Please design the upper cover of a folding quadcopter. It also steadies the front arms. In mm, x from the centreline, y toward the tail, z from the ground:

- Folded rotor blades pass over the back from z 48.9; folded motor pods stand 20.1 from the centreline at y 54.
- Front arms: 5 mm vertical journals at (±26.5, -9.5), top at z 42.5, each loaded sideways with 36 N. Wires rise out of them and run inboard. The arms swing out by 130°; opened, they cross x ±31 between y -22.5 and -8, with their tops at z 39.5 behind y -17 and rising to 41.4 ahead of it.
- Each front arm's detent spring is a loose steel leaf, on edge at x ±20.4 from y -26.5 to 1.5, top at z 39.5. The cover must keep it down.
- Battery: 33 wide, top at z 39.85, leaves at the tail. Its latch is 12 wide, top z 42.8, with a barb 1.1 higher at y 53.6 that needs a wall behind it.
- Satellite patch, 18 x 18, faces the sky at y 4. Compass, 8 x 5, at y -59.
- A trim strip, 1.15 thick, is glued across the nose.
- The chassis offers 1.7 mm screws from below at (±23.5, -38), z 40, and (±12.8, 24), z 42.6.

We need 100,000 a year; outdoor use, up to 40 °C.

ABS lets the satellite signal through and moulds well at 1.1 mm. The plan is a 62 mm wide hood over the hinges and a narrow back, 36.6 mm across near the tail, which leaves the folded pods room. The domed crown peaks at z 48.6, under the blades.

Each journal runs in a 5.2 mm bore inside a 7.4 mm tube. The tube is slotted on one side, so the wires can leave it inboard.

Ribs at x ±12.5 end at z 40.05 and keep the battery down with 0.2 mm of play. The tail wall has an opening 12.8 mm wide for the latch, and the barb catches on its upper edge. Shallow frames under the crown locate the patch and the compass. A post over the front end of each detent leaf stops at z 39.7, 0.2 mm above it.

The nose is 1.9 mm thick, so the trim strip's 0.9 mm recess still leaves 1 mm. That recess is the one feature that needs a slide.

The model, in build123d:

```python
"""Top shell."""

import functools
import math
from build123d import *

WALL = 1.1
LEAN = math.tan(math.radians(1))  # usual draft
LEAN_BAY = math.tan(math.radians(0.6))  # draft of the battery, its bay, ribs and bosses
PLAY = 0.15
BODY_PILOT = 1.35
BODY_BOSS = 3.8
SCREW_L = 5
CROWN_Z, CROWN_Y, CROWN_ALONG, CROWN_ACROSS = 48.6, 4, 620, 380
HOOD_PLAN = [(0, -65, 120), (23.5, -62.4, 0), (31, -41, 105), (31, 12, 0)]
SHOULDER_PLAN = [(40, -70, 0), (40, -17.5, 0), (15, 6.2, 0)]
BACK_PLAN = [(22.4, -14, 0), (19.4, 32, 200), (18.3, 53.5, 0), (0, 56, 90)]
EDGE_R, SHOULDER_R, EAR_R = 4.2, 0.8, 2.7
RIM_Z = 40
SKIRT_END, LINTEL_Z = -23.2, 42.2
SKIRT_LINE = [(-68, 38), (-61, 35.6), (-52, 34.3), (SKIRT_END, 31.9)]
BROW_LINE = [(21, 35, 0), (15.2, 39.2, 6)]  # lower edge of the nose, between its ears (x, z, radius)
STRIP_LINE = [(15.5, 40, 5), (20.2, 36.6, 1.8), (22.5, 37.6, 1.7), (22.5, 43.4, 3.1), (0, 44.3, 200)]
STRIP_DEPTH = 0.9
NOSE_WALL = 1.9
NOSE_SCREW = (23.5, -38)
TAB_SCREW = (12.8, 24)
TAB_Z = 41.5
GUIDE_X, GUIDE_Y = 12.5, [(-17, 17), (31, 54)]  # ribs over the battery
LEAD_IN = (1.4, 0.7)  # length and height of the bevels at the battery's nose and the bay's mouth
DECK_Z = 32.5  # floor of the nose and the shoulders
BAY_RAMP = 5
PIVOT_X = 26.5
FRONT_PIVOT_Y = -9.5
JOURNAL_BORE = 5.15
UPPER_JOURNAL = 3
JOURNAL_SOCKET = 7.4
WIRE_WAY = 2.6
FRONT_WAY_OUT = 225
LEAF_H = 7
LEAF_SEATS = (-16, 10)
LEAF_X = 20.4
PATCH_SIZE = (18, 18, 4)
GPS_Y, GPS_SEAT = CROWN_Y, 47.3  # the receiver hangs under the crown
COMPASS_Y, COMPASS_SEAT, COMPASS_SIZE = -59, 43.4, (8, 5, 1.6)  # in the nose, 42 from the nearest battery lead
PACK_X = 16.5
LATCH_W = 12
LATCH_T = 2
LATCH_Z = 40.8


def both(half):
    """A whole plan from its +x half."""
    return half + [(-x, y, r) for x, y, r in reversed(half) if x]


def oblong(x0, x1, y0, y1, r=0):
    return [(x0, y0, r), (x1, y0, r), (x1, y1, r), (x0, y1, r)]


def outline(corners, inset=0, plane=Plane.XY):
    """A closed wire through corners (x, y, radius), moved inward by inset."""
    spots = [Vector(c[0], c[1]) for c in corners]
    hand = math.copysign(1, sum(a.cross(b).Z for a, b in zip(spots, spots[1:] + spots[:1])))
    bends = []
    for k, here in enumerate(spots):
        come, go = (here - spots[k - 1]).normalized(), (spots[(k + 1) % len(spots)] - here).normalized()
        turn = math.atan2(come.cross(go).Z, come.dot(go))
        left = Vector(0, 0, 1).cross(come + go).normalized()
        tip = here + left * (hand * inset / math.cos(turn / 2))
        radius = corners[k][2] if len(corners[k]) > 2 else 0
        if radius:
            radius = max(radius - inset * hand * math.copysign(1, turn), 0.15)
        run = radius * abs(math.tan(turn / 2))
        bends.append((tip - come * run, tip + left * math.copysign(radius / math.cos(turn / 2) - radius, turn), tip + go * run, radius))
    edges = []
    for bend, following in zip(bends, bends[1:] + bends[:1]):
        if bend[3]:
            edges.append(Edge.make_three_point_arc(*bend[:3]))
        edges.append(Edge.make_line(bend[2], following[0]))
    return plane * Wire(edges)


def prism(corners, start, end, inset=0, lean=0, plane=Plane.XY):
    """The plan drawn from start to end along the plane's normal; it narrows toward the end by lean."""
    first = outline(corners, inset, plane.offset(start))
    if not lean:
        return Solid.extrude(Face(first), plane.z_dir * (end - start))
    return Solid.make_loft([first, outline(corners, inset + lean * abs(end - start), plane.offset(end))], ruled=True)


def across(profile, x0=-60, x1=60):
    """A side profile (y, z) drawn along x."""
    return prism(profile, x0, x1, plane=Plane.YZ)


FRONTAL = Plane((0, 0, 0), x_dir=(1, 0, 0), z_dir=(0, -1, 0))


def along(profile, y0, y1, inset=0, lean=0):
    """A front profile (x, z) drawn from y0 to y1."""
    return prism(profile, -y0, -y1, inset, lean, FRONTAL)


def peg(x, y, start, end, d, lean=0, plane=Plane.XY):
    """A round boss or hole, d across at its start, narrowing toward its end by lean."""
    seat = Plane(plane.from_local_coords((x, y, start)), z_dir=plane.z_dir * math.copysign(1, end - start))
    length = abs(end - start)
    return Solid.make_cone(d / 2, d / 2 - lean * length, length, seat) if lean else Solid.make_cylinder(d / 2, length, seat)


def pilot_hole(x, y, start, end, d):
    """A drafted hole for a thread-forming screw, d across half-way down."""
    return peg(x, y, start, end, d + LEAN_BAY * abs(end - start), LEAN_BAY)


def pin(x, y, start, end, d, lean=0, lead=0.3):
    """A peg with a lead-in at its end."""
    with BuildPart() as stub:
        add(peg(x, y, start, end, d, lean))
        chamfer(stub.edges().group_by(Axis.Z)[-1 if end > start else 0], lead)
    return stub.part


def bore(x, y, mouth, end, d, lean=0, lead=0.3):
    """A hole with a lead-in at its mouth."""
    way = math.copysign(1, end - mouth)
    return peg(x, y, mouth, end, d, lean).fuse(peg(x, y, mouth - way * 0.1, mouth + way * (lead + 0.1), d + 2 * lead + 0.2, 1))


def slot(centre, angle, length, width, start, end, lean=0):
    """A bar from the centre outward."""
    bar = prism(oblong(0, length, -width / 2, width / 2), start, end, 0, lean)
    return bar.moved(Pos(*centre) * Rot(0, 0, angle))


def block(x0, x1, y0, y1, z0, z1):
    (x0, x1), (y0, y1), (z0, z1) = sorted((x0, x1)), sorted((y0, y1)), sorted((z0, z1))
    return Solid.make_box(x1 - x0, y1 - y0, z1 - z0, Plane((x0, y0, z0)))


def pair(*solids):
    """Features of the +x side, and their mirror images."""
    return [*solids, *(s.mirror(Plane.YZ) for s in solids)]


def cut(*solids):
    for solid in solids:
        add(solid, mode=Mode.SUBTRACT)


def join(*solids):
    for solid in solids:
        add(solid)


def keep(solid):
    add(solid, mode=Mode.INTERSECT)


def crown(drop):
    """What lies under the shell's doubly curved top, lowered by drop."""
    sag = 40 ** 2 / (2 * CROWN_ACROSS)
    top = CROWN_Z - drop
    a, b = Vector(-40, CROWN_Y, top - sag), Vector(40, CROWN_Y, top - sag)
    c, d = Vector(40, CROWN_Y, 15), Vector(-40, CROWN_Y, 15)
    arch = Face(Wire([Edge.make_three_point_arc(a, (0, CROWN_Y, top), b), Edge.make_line(b, c), Edge.make_line(c, d), Edge.make_line(d, a)]))
    axis = Axis((0, CROWN_Y, CROWN_Z - CROWN_ALONG), (1, 0, 0))
    return Solid.revolve(arch.rotate(axis, -9), 19, axis)


@functools.cache
def shell_body(inset):
    """The top shell's outer form, or the room inside it: a wide hood and a narrow back under one crown."""
    parts = []
    for plan, sides in ((HOOD_PLAN, 22.5), (BACK_PLAN, 17.9)):
        with BuildPart() as form:
            add(prism(both(plan), 28, 52, inset - LEAN * (RIM_Z - 28), LEAN))
            keep(crown(inset))
            top = form.faces().filter_by(lambda f: f.center().Z > 44).sort_by(SortBy.AREA)[-1]
            fillet(top.edges().filter_by(lambda e: abs(e.center().X) > sides - inset), EDGE_R - inset)
            if plan is HOOD_PLAN:
                keep(prism(both(SHOULDER_PLAN), 27, 53, inset - LEAN * (RIM_Z - 27), LEAN))
                if not inset:
                    shoulders = form.faces().filter_by(GeomType.CYLINDER, reverse=True).filter_by(lambda f: abs(f.normal_at().X) > 0.6 and f.normal_at().Y > 0.6)
                    fillet([e for f in shoulders for e in f.edges() if e.center().Z > 30 and e.center().Y < SHOULDER_PLAN[-1][1] - 1], SHOULDER_R)
        parts.append(form.part)
    return parts[0].fuse(parts[1]).clean()


def behind_nose(depth):
    """All that lies more than depth behind the nose's bowed face."""
    (_, tip, bow), (x, y, _) = HOOD_PLAN[:2]
    plan = [(0, tip, bow), (2 * x, 2 * y - tip, 0), (2 * x, 70, 0)]
    return prism(both(plan), 26, 54, depth - LEAN * (RIM_Z - 26), LEAN)


def upper_bearing(y, mouth, top, way_out):
    """The bore for an arm's upper journal, and the slot by which the wires leave it."""
    return [bore(PIVOT_X, y, mouth, top, JOURNAL_BORE + 0.05, LEAN_BAY, 0.4), slot((PIVOT_X, y), way_out, JOURNAL_SOCKET / 2 + 0.5, WIRE_WAY + 0.2, mouth - 1, top, LEAN_BAY)]


def ear_blend(grow=0):
    """What rounds the lower corner of the nose, and fades out along the skirt."""
    (x0, y0, _), (x1, y1, _) = HOOD_PLAN[1:3]
    x, z = x0 + 0.1 - grow, SKIRT_LINE[1][1] + 0.5 + grow
    corner = outline([(x - 6, z, 0), (x, z, EAR_R), (x, z + EAR_R + 0.5, 0), (x + 3, z + EAR_R + 0.5, 0), (x + 3, z - 3, 0), (x - 6, z - 3, 0)], 0, FRONTAL.offset(-y0))
    way = Vector((x1 - x0) / (y1 - y0) + 0.02, 1, -0.45)
    return Solid.extrude(Face(corner).moved(Location(way * -2)), way * 14)


def holder(y, size, seat, depth):
    """A frame under the crown that locates a board or a patch."""
    plan = oblong(-size[0] / 2, size[0] / 2, y - size[1] / 2, y + size[1] / 2)
    return prism(plan, seat - depth, 50, -PLAY - 1).cut(prism(plan, seat - depth - 1, seat, -PLAY))


@functools.cache
def make_top_shell():
    with BuildPart() as shell:
        add(shell_body(0))
        cut(shell_body(WALL) & behind_nose(NOSE_WALL))
        cut(across([*SKIRT_LINE, (SKIRT_END + 0.2, LINTEL_Z), (FRONT_PIVOT_Y, RIM_Z), (70, RIM_Z), (70, 20), (SKIRT_LINE[0][0], 20)]))  # skirt, and the openings for the arms
        cut(along(both([(BROW_LINE[0][0], 30, 0), *BROW_LINE]), -70, -59), *pair(ear_blend()))  # arch in the nose's lower edge, and its rounded corners
        cut(along(both(STRIP_LINE), -70, -55).cut(behind_nose(STRIP_DEPTH)))  # recess for the nose strip
        keeper = FRONT_PIVOT_Y + LEAF_SEATS[0]
        inside = [pin(*NOSE_SCREW, 50, RIM_Z, BODY_BOSS + 0.2, LEAN_BAY, 0.2), pin(*TAB_SCREW, 50, TAB_Z + WALL, BODY_BOSS + 0.15, LEAN_BAY, 0.2),
                  prism(oblong(LEAF_X - 0.3, LEAF_X + 0.8, keeper + 0.2, keeper + 2.6), DECK_Z + LEAF_H + 0.2, 50, 0, -LEAN_BAY)]  # the last keeps a leaf down
        inside += [prism(oblong(GUIDE_X - 0.4, GUIDE_X + 0.4, y0, y1), RIM_Z + 0.05, 50, 0, -LEAN_BAY).cut(across([(y1 + 1, RIM_Z + 1.5), (y1 - BAY_RAMP, RIM_Z), (y1 + 1, RIM_Z)])) for y0, y1 in GUIDE_Y]
        holders = [holder(GPS_Y, PATCH_SIZE, GPS_SEAT, 2.8), holder(COMPASS_Y, COMPASS_SIZE, COMPASS_SEAT, 1).cut(tile((*(v - 1.2 for v in COMPASS_SIZE[:2]), 60)).moved(Pos(0, COMPASS_Y)))]
        join(*(feature & crown(WALL / 2) for feature in pair(*inside) + holders))
        socket = peg(PIVOT_X, FRONT_PIVOT_Y, RIM_Z, 50, JOURNAL_SOCKET, -LEAN_BAY).cut(*upper_bearing(FRONT_PIVOT_Y, RIM_Z, 51, FRONT_WAY_OUT))
        join(*pair(socket & shell_body(WALL / 2)))
        cut(*pair(upper_bearing(FRONT_PIVOT_Y, RIM_Z, RIM_Z + UPPER_JOURNAL + 0.3, FRONT_WAY_OUT)[0]))
        cut(*pair(pilot_hole(*NOSE_SCREW, RIM_Z - 0.2, RIM_Z + SCREW_L, BODY_PILOT), pilot_hole(*TAB_SCREW, TAB_Z + 0.8, TAB_Z + SCREW_L + 0.3, BODY_PILOT)))
        cut(block(-LATCH_W / 2 - 0.4, LATCH_W / 2 + 0.4, 52, 60, 38, LATCH_Z + LATCH_T + 0.1))  # the battery's latch catches behind this edge
        cut(block(-PACK_X - 0.4, PACK_X + 0.4, 53, 60, RIM_Z - 0.1, RIM_Z + LEAD_IN[1]).cut(prism(both(BACK_PLAN), RIM_Z - 0.2, RIM_Z + 1, 0.9, -1.1)))  # lead-in for the battery
    return shell.part


def tile(size, r=0):
    """A plate that stands on z = 0."""
    return prism(oblong(-size[0] / 2, size[0] / 2, -size[1] / 2, size[1] / 2, r), 0, size[2])


result = make_top_shell()
```
